A delivery robot's drive wheel hangs on a trailing arm, and this part holds the arm's pivot to the cast chassis. The pivot is a 10 mm pin lying across the robot, 17 mm above the chassis's milled seats; the arm's hub on it is 48 mm wide over its bush flanges and 20 mm in diameter. The seats offer M6 threads directly below the pivot and 36 mm behind it, 14 mm to each side of the middle, and 4 mm dowels on the middle line 18 and 52 mm behind the pivot, standing 5 mm proud. Behind the hub the arm's underside is level with the pivot, with ribs 6 mm lower from 52 mm back, and it droops by up to 5.4 degrees. At full bump with peak drive torque each end of the pin carries about 350 N. The robot works indoors on floors that are mopped; 8,000 are needed a year.

The pin must be held at both ends and aimed square to the chassis. A U of 3 mm S235 does both in one piece; it is laser cut, bent and zinc plated against mop water.

The ears stand 48.8 mm apart inside, which leaves the 48 mm hub 0.4 mm on each side. They are rounded at 13 mm radius about the pin. At 350 N the hole bears 350 / (3 x 10) = 12 MPa. The pivot holes are drilled and reamed in line after bending, so bend error does not tilt the pin.

Two of the M6 screws sit between the ears, right under the pivot, so its load goes straight into the chassis. They need button heads (ISO 7380, 3.3 mm high): the hub leaves only 17 - 10 - 3 = 4 mm above the base, and a cap screw's head is 6 mm high. The base runs back as a flat tongue to the other two screws and the rear dowel, low enough for the drooping arm. Dowel holes of 4.2 mm, 34 mm apart, set the wheel's direction; the screw holes are 6.6 mm and only clamp.

CAD program (build123d, mm):

```python
"""Drive bracket. x points forward, with the pivot at x = 72; z = 0 is the face of the chassis's seats. PAD_Z and PIVOT_Z are heights above the floor."""

from build123d import *

SIDES = (1, -1)  # left, right
CLEAR = {3: 3.4, 4: 4.5, 5: 5.5, 6: 6.6, 10: 10.5}


def pair(*spots):
    """Each (x, y, ...) on the left, then on the right."""
    return [(x, side * y, *rest) for side in SIDES for x, y, *rest in spots]


PAD_Z = 40
DOWEL_D = 4
DOWEL_PLAY = 0.2
PIVOT_X = 72
PIVOT_Z = 57
ARM_HUB = 46
PIN_D = 10
BUSH_FLANGE = 1
STEEL = 3
BRACKET_IN = ARM_HUB / 2 + BUSH_FLANGE + 0.4  # half the room between its ears
BRACKET_X, EAR_R, BRACKET_Y = (12, 36), 13, 14  # its rear end and its rear screws; ears; the screws' distance from its middle
BRACKET_HOLES, BRACKET_DOWELS = pair((BRACKET_X[1], BRACKET_Y), (PIVOT_X, BRACKET_Y)), (20, 54)


def folded(points, t, r):
    """The section of a bent sheet whose middle runs through points."""
    with BuildSketch() as section:
        with BuildLine():
            FilletPolyline(*points, radius=r + t / 2)
        trace(line_width=t)
    return section.sketch.clean()


def mirrored(half):
    return [*half, *((x, -y) for x, y in half[::-1])]


def bracket_base():
    """Two of its screws sit between the ears, so that the pivot's load goes straight into the chassis; two dowels aim it."""
    half, ear = BRACKET_IN - STEEL, PIVOT_X - EAR_R
    with BuildSketch() as base:
        Polygon(*mirrored([(BRACKET_X[0], 8), (BRACKET_X[1] - 6, half + 1), (ear - 9, half + 1), (ear - 4, half - 2), (ear, half - 2), (ear, half), (PIVOT_X + EAR_R, half)]), align=None)
        fillet(base.vertices().group_by(Axis.X)[0], 5)
        with Locations(BRACKET_HOLES):
            Circle(CLEAR[6] / 2, mode=Mode.SUBTRACT)
        with Locations([(x, 0) for x in BRACKET_DOWELS]):
            Circle((DOWEL_D + DOWEL_PLAY) / 2, mode=Mode.SUBTRACT)
    return base.sketch


leg, top = BRACKET_IN + STEEL / 2, PIVOT_Z - PAD_Z + EAR_R
with BuildPart() as bracket:
    with BuildSketch(Plane.YZ.offset(PIVOT_X)):
        add(folded([(-leg, top), (-leg, STEEL / 2), (leg, STEEL / 2), (leg, top)], STEEL, STEEL))
    extrude(amount=EAR_R, both=True)
    with BuildSketch(Plane.XZ):  # round ears with the pivot's hole
        with Locations((PIVOT_X, top - EAR_R)):
            Circle(EAR_R)
            Rectangle(2 * EAR_R, top, align=(Align.CENTER, Align.MAX))
            Circle(PIN_D / 2, mode=Mode.SUBTRACT)
    extrude(amount=2 * leg, both=True, mode=Mode.INTERSECT)
    add(extrude(bracket_base(), STEEL, dir=(0, 0, 1), mode=Mode.PRIVATE))
    with Locations([(x, y, STEEL) for x, y in BRACKET_HOLES if x == PIVOT_X]):
        Hole(CLEAR[6] / 2, STEEL)

result = bracket.part
```
